One fence panel of our welding cell carries a stop button box on its inner side. I need the horizontal rail that stiffens this panel at the seam between its two steel sheets and holds the box.

Measure from the end next to the corner post. The rail fits between two upright angles, 1,910 mm apart, and is welded to them and to the sheets, which lie flat along its back. The box is 160 mm long and sits on the front, centred 330 mm from that end. It has two M5 screws, 176 mm apart along the rail, and must be replaceable from the front.

Allow for a 500 N push at mid-length. The place is dry but dusty. Twelve a year.

A closed section gives a flat back for the sheets and a flat front for the box. I take 40 × 40 × 2 mm tube in S235, sawn to 1,910 mm.

With 500 N in the middle and both ends taken as hinged, the moment is 500 × 1.91 / 4 = 239 N·m. The section modulus is about 3,470 mm³, so the stress is 69 MPa and the rail bends about 5 mm. The welded ends and sheets will reduce that.

The back of the front wall can't be reached once the rail is welded in, and 2 mm is too thin to tap for M5. Two 7 mm holes take rivet nuts, at 242 and 418 mm from the corner end. They go through the front wall only and are drilled in a jig. The rail is powder coated with its panel.

CAD program (CadQuery, mm):

```python
"""Station rail, drawn standing on end: z runs along it from the end next to the corner post, x points out of its front, and y is up once it is fitted."""

import cadquery as cq

SHORT_BAY = 2030
POST = 60
STILE = 30
FENCE_RAIL, FENCE_RAIL_WALL = 40, 2  # behind the sheets at their foot, seam and top
STATION = (160, 48, 46)
STATION_AT = 330
RIVET_NUTS = {3: (5, 9), 4: (6, 10), 5: (7, 12), 6: (9, 14)}  # hole, length


def riveted(at, spots, m, t):
    """Holes for rivet nuts, in a wall too thin to tap."""
    return cq.Workplane(at).pushPoints(spots).circle(RIVET_NUTS[m][0] / 2).extrude(-(t + 1))


def box_tube(w, h, wall, length):
    bore = (
        cq.Workplane("XY")
        .rect(w - 2 * wall, h - 2 * wall)
        .extrude(length)
        .edges("|Z")
        .fillet(wall)
    )
    return cq.Workplane("XY").rect(w, h).extrude(length).edges("|Z").fillet(2 * wall).cut(bore)


def ears(size):
    return [(-size[0] / 2 - 8, 0), (size[0] / 2 + 8, 0)]


def fence_rail_length(bay):
    return bay - POST - 2 * STILE


front = cq.Plane(origin=(FENCE_RAIL / 2, 0, STATION_AT), xDir=(0, 0, 1), normal=(1, 0, 0))
bay = SHORT_BAY

result = box_tube(FENCE_RAIL, FENCE_RAIL, FENCE_RAIL_WALL, fence_rail_length(bay)).cut(
    riveted(front, ears(STATION), 5, FENCE_RAIL_WALL)
)
```
